A wire feeder of 6.5 kg rides on the outer side of a robot's lower arm and needs a carrier. Take the shoulder axis as datum, x across the arm and z along it.

The arm offers four flat bosses with M8 threads at x = ±35, z = 420 and 660. They stand 4 mm proud of the arm's face, which is about 80 mm wide to each side of the middle. Between them, at x = 0, z = 458 and 622, two M5 screw heads stand 5 mm proud of the same face. The feeder stands on four feet, 10 mm high, with M6 threads at (95, 430), (90, 570), (−95, 430) and (−95, 640). Its centre of mass is about 57 mm out from the carrier.

The arm's jerks reach about 4 g, or 260 N. Each kilogram here loads the shoulder motor, which has little to spare. Fitters must be able to take the feeder off with the arm in place. Spatter and dust; 400 a year.

Both hole patterns lie in parallel planes, so a flat plate does the job. The M8 heads, 8 mm high, find room under the feeder between its feet. I cut it by laser from 5 mm S235 and powder-coat it. It needs no bends and no tooling.

The feeder's screws sit 90 to 95 mm from the middle, outside the arm's edge. Their heads can therefore be reached from behind, past the arm, while the plate stays on its bosses.

The lower corners reach 60 mm out from their M8 screws. A quarter of 260 N there bends the lower band, 41 mm high less a 9 mm hole, with about 30 MPa. The feeder's screw at (90, 570) lies 105 mm from the nearest M8. Its band is 47 mm wide, but narrows to 26 mm between the window's corner and the slant, 62 mm from the screw, and bends there with some 37 MPa. The plate could be thinner for strength, but 5 mm keeps the feeder from shaking.

The middle carries nothing, so a window of 120 × 185 mm takes out 0.9 kg and leaves 1.3 kg. Its corners have a radius of 20 mm. It also clears the two M5 heads, which a full plate would hit by 1 mm. One upper corner of the plate is cut off at a slant.

CAD program (FreeCAD, mm):

```python
"""Feeder plate."""

import FreeCAD as App
import Part
from FreeCAD import Vector

CLEARANCE = {3: 3.4, 4: 4.5, 5: 5.5, 6: 6.6, 8: 9, 10: 11, 12: 13.5, 16: 18.5}


def grid(us, vs):
    return [(u, v) for u in us for v in vs]


def rect(u0, v0, u1, v1):
    return [(u0, v0), (u1, v0), (u1, v1), (u0, v1)]


ARM_RIM = -216
FEEDER_PLATE_BOLTS = (8, grid((-35, 35), (420, 660)))  # size, spots
FEEDER_BOLTS = (6, [(95, 430), (90, 570), (-95, 430), (-95, 640)])
grip = 5


def outline(corners, r):
    """A slab from the arm rim towards -Y, with its corners rounded to r."""
    points = [Vector(u, ARM_RIM, v) for u, v in corners]
    slab = Part.Face(Part.makePolygon(points + points[:1])).extrude(Vector(0, -grip, 0))
    edges = [e for e in slab.Edges if abs(e.Vertexes[0].Y - e.Vertexes[-1].Y) > grip / 2]
    return slab.makeFillet(r, edges)


corners = [(-110, 404), (108, 404), (102, 585), (50, 676), (-110, 676)]
holes = [FEEDER_PLATE_BOLTS, FEEDER_BOLTS]
windows = [outline(rect(-65, 445, 55, 630), 20)]

part = outline(corners, 10)
for window in windows:
    part = part.cut(window)
for size, spots in holes:
    for u, v in spots:
        start = Vector(u, ARM_RIM + 1, v)
        part = part.cut(Part.makeCylinder(CLEARANCE[size] / 2, grip + 2, start, Vector(0, -1, 0)))

result = part
Part.show(result)
```
